At the rear of each of a motor's twelve stator teeth, something must carry the coil's end turns and its two terminals. Heights are from the stack's end face, radii from the motor's axis.

The tooth is 3 mm wide, from 11.1 to 15.7 mm radius, with the yoke beyond it to 18 mm. The steel has a 1.05 mm hole at 16.3 mm. A liner of 0.125 mm film covers the tooth's sides from 11.25 mm radius outward, and stands 1.4 mm out of the stack. The coil lies between 11.4 and 15.55 mm and builds up 1.1 mm at the inner end and 2.2 mm at the outer. Its 0.42 mm wire ends go to two brass pins, 0.6 mm thick and 4.2 mm long, at 16.5 mm radius and ±6°, with their feet at height 1.9.

A circuit-board ring rests at 4.7 mm and is soldered to the pins. The housing's bore is 36 mm. Expect winding tension, soldering, potting and 130 °C. Quantity: 600,000 a year.

It is a bobbin end and a terminal block in one, so it is moulded round its two pins. PA6 with 30 % glass is stiff enough for the winding tension and takes brief soldering heat.

A saddle 3 mm wide and 1.8 mm high carries the turns, with 0.4 mm rounded edges to spare the wire's enamel. The inner cheek is 3 mm high, just above the coil's 2.9 mm there. The outer cheek is 4.1 mm high for 4.0 mm of coil, and grips the pins over 2.2 mm. It ends at 17.3 mm radius, clear of the housing.

A narrow seat, 1.8 mm wide, rises to 4.7 mm for the board ring. That leaves 0.6 mm beside it under the board, where the 0.42 mm wire ends wrap round the pins. A tapered peg enters the hole in the steel. The underside also has a recess, 0.7 mm deep. It comes from the shape shared with the front insulator, which must clear the steel sheets' interlock pegs, 0.2 mm high. At the rear the steel has only hollows, so the recess isn't needed here; it leaves 1.1 mm of saddle above it.

The part in CadQuery (millimetres):

```python
"""Terminal insulator. The rear one of a tooth: it is moulded round the coil's two pins, and has a seat for the connection ring."""

from math import cos, radians, sin, sqrt
import cadquery as cq

DIE_DRAFT = 3
MOULD_DRAFT = 1
TOOTH_W = 3
TOOTH_ROOT = 15.7
PEG_AT = 16.3
PEG_D = 1
PEG_H = 1.2
INTERLOCKS = (12.5, 14.5)
INTERLOCK_ROOM = (3.5, 1.3, 0.7)
LINER_FROM = 11.25
SADDLE_H, SADDLE_R = 1.8, 0.4
INNER_CHEEK, OUTER_CHEEK, CHEEK_R, BOARD_SEAT = (0.8, 5.2, 3), (8, 4.1), 17.3, (1.8, 4.7)  # thickness, width, height; width, height
COIL_PIN_R = 16.5
COIL_PIN_D = 0.6
COIL_PIN_L = 4.2
COIL_PIN_DEPTH = 2.2
PIN_ANGLE = 6  # the pins stand in pairs, so the ring can't go on one hole off


def polar(r, angle):
    return r * cos(radians(angle)), r * sin(radians(angle))


def cheek_outline(width):
    corner_x = sqrt(CHEEK_R**2 - (width / 2) ** 2)
    return (
        cq.Workplane("XY")
        .moveTo(TOOTH_ROOT, -width / 2)
        .lineTo(corner_x, -width / 2)
        .threePointArc((CHEEK_R, 0), (corner_x, width / 2))
        .lineTo(TOOTH_ROOT, width / 2)
        .close()
    )


def coil_pins():
    return (
        cq.Workplane("XY", origin=(0, 0, OUTER_CHEEK[1] - COIL_PIN_DEPTH))
        .pushPoints([polar(COIL_PIN_R, a) for a in (-PIN_ANGLE, PIN_ANGLE)])
        .circle(COIL_PIN_D / 2)
        .extrude(COIL_PIN_L)
    )


def make_tooth_insulator():
    saddle = (
        cq.Workplane("YZ", origin=(LINER_FROM - 0.2, 0, 0))
        .center(0, SADDLE_H / 2)
        .rect(TOOTH_W, SADDLE_H)
        .extrude(TOOTH_ROOT - LINER_FROM + 0.4)
        .edges("|X and >Z")
        .fillet(SADDLE_R)
    )
    inner_cheek = (
        cq.Workplane("XY")
        .center(LINER_FROM - INNER_CHEEK[0] / 2, 0)
        .rect(*INNER_CHEEK[:2])
        .extrude(INNER_CHEEK[2], taper=MOULD_DRAFT / 2)
    )
    outer_cheek = cheek_outline(OUTER_CHEEK[0]).extrude(OUTER_CHEEK[1], taper=MOULD_DRAFT)
    # Recess shared with the front insulator, which clears the steel's interlock pegs; none stand out at the rear
    recess = (
        cq.Workplane("XY")
        .center(sum(INTERLOCKS) / 2, 0)
        .slot2D(*INTERLOCK_ROOM[:2])
        .extrude(INTERLOCK_ROOM[2], taper=DIE_DRAFT)
    )
    peg = cq.Solid.makeCone(PEG_D / 2 - 0.05, PEG_D / 2, PEG_H, pnt=cq.Vector(PEG_AT, 0, -PEG_H))
    return saddle.union(inner_cheek).union(outer_cheek).cut(recess).union(cq.Workplane(obj=peg))


result = (
    make_tooth_insulator()
    .union(cheek_outline(BOARD_SEAT[0]).extrude(BOARD_SEAT[1], taper=MOULD_DRAFT))
    .cut(coil_pins())
)
```
